- Lid over a service window in a robot's forearm, through which a fitter lays and checks two drive belts.
- It lies on a flat machined face. Datum: the middle of eight M6 threads there, at ±34 mm along the arm and at ±42 and ±125 mm up and down.
- The window is 44 mm wide and 230 mm high, its centre 3 mm forward of the datum.
- A separate 9 mm tool hole, 30 mm behind the datum at mid-height, must be covered too.
- A motor's flange begins 44 mm forward of the datum; the housing ends 48 mm behind it.
- Keeps dust out and fingers away from running belts. No other load.
- 400 a year, and taken off at each belt service.

The lid has to cover both window and tool hole, yet stop before the motor's flange. At 84 mm wide it reaches 42 mm each way: 2 mm short of the motor, and well past the hole at 30 mm. Its height of 276 mm overlaps the window by 23 mm at each end.

Flat 3 mm sheet is enough, because the face below is machined and eight screws hold it, about 84 mm apart up each side. I use aluminium 5052, which is light and doesn't rust where the paint gets scratched by repeated removal.

The outline, with 10 mm corners, and the 6.6 mm holes are cut by laser in one go. Tumbling then breaks the edges, since a fitter handles this lid often, and paint finishes it.

The model, in build123d:

```python
"""Belt hatch. x points forward along the arm and y up; the brief's datum lies at x = -137, y = 0."""

from typing import NamedTuple
from build123d import *

CLEAR = {3: 3.4, 4: 4.5, 5: 5.5, 6: 6.6, 8: 9, 10: 11, 12: 13.5, 16: 17.5, 24: 26}


def square(w, h, at=(0, 0), *radius):
    """The four corners of a rectangle, each with the radius if one is given."""
    return [(at[0] + u * w / 2, at[1] + v * h / 2, *radius) for u, v in ((1, 1), (-1, 1), (-1, -1), (1, -1))]


def level(axis, at):
    """The sketch plane square to an axis. Its coordinates are (y, z), (x, z) or (x, y)."""
    return {"X": Plane.YZ.offset(at), "Y": Plane.XZ.offset(-at), "Z": Plane.XY.offset(at)}[axis]


def outline(corners):
    """A face from corners (u, v) or (u, v, radius)."""
    with BuildSketch() as sketch:
        with BuildLine():
            Polyline([c[:2] for c in corners], close=True)
        make_face()
        for u, v, radius in (c for c in corners if len(c) == 3):
            fillet(sketch.vertices().sort_by_distance((u, v, 0))[0], radius)
    return sketch.face()


def prism(axis, start, end, corners, draft=0):
    """An outline extruded along an axis; it narrows toward the end by the draft."""
    with BuildPart() as body:
        with BuildSketch(level(axis, start)):
            add(corners if isinstance(corners, Face) else outline(corners))
        extrude(amount=start - end if axis == "Y" else end - start, taper=draft)
    return body.part


def machined(blank, cuts):
    """A blank less its machined features."""
    with BuildPart() as piece:
        add(blank)
        add([solid for cut in cuts for solid in cut.solids()], mode=Mode.SUBTRACT)
    return piece.part


HATCH_AT = (-137, 0)
HATCH_SIZE = (84, 276)
HATCH_SCREWS = [*square(68, 250, HATCH_AT), *square(68, 84, HATCH_AT)]


class Plate(NamedTuple):
    """A laser-cut plate on z = 0: its outline, its cut holes (d, points) and what is machined afterwards."""

    thickness: float
    corners: list
    holes: list = ()
    cuts: list = ()

    def face(self):
        with BuildSketch() as sketch:
            add(self.corners if isinstance(self.corners, Face) else outline(self.corners))
            for d, points in self.holes:
                with Locations(*points):
                    Circle(d / 2, mode=Mode.SUBTRACT)
        return sketch.face()

    def solid(self):
        blank = prism("Z", 0, self.thickness, self.face())
        return machined(blank, self.cuts) if self.cuts else blank


BELT_HATCH = Plate(3, square(*HATCH_SIZE, HATCH_AT, 10), [(CLEAR[6], HATCH_SCREWS)])

result = BELT_HATCH.solid()
```
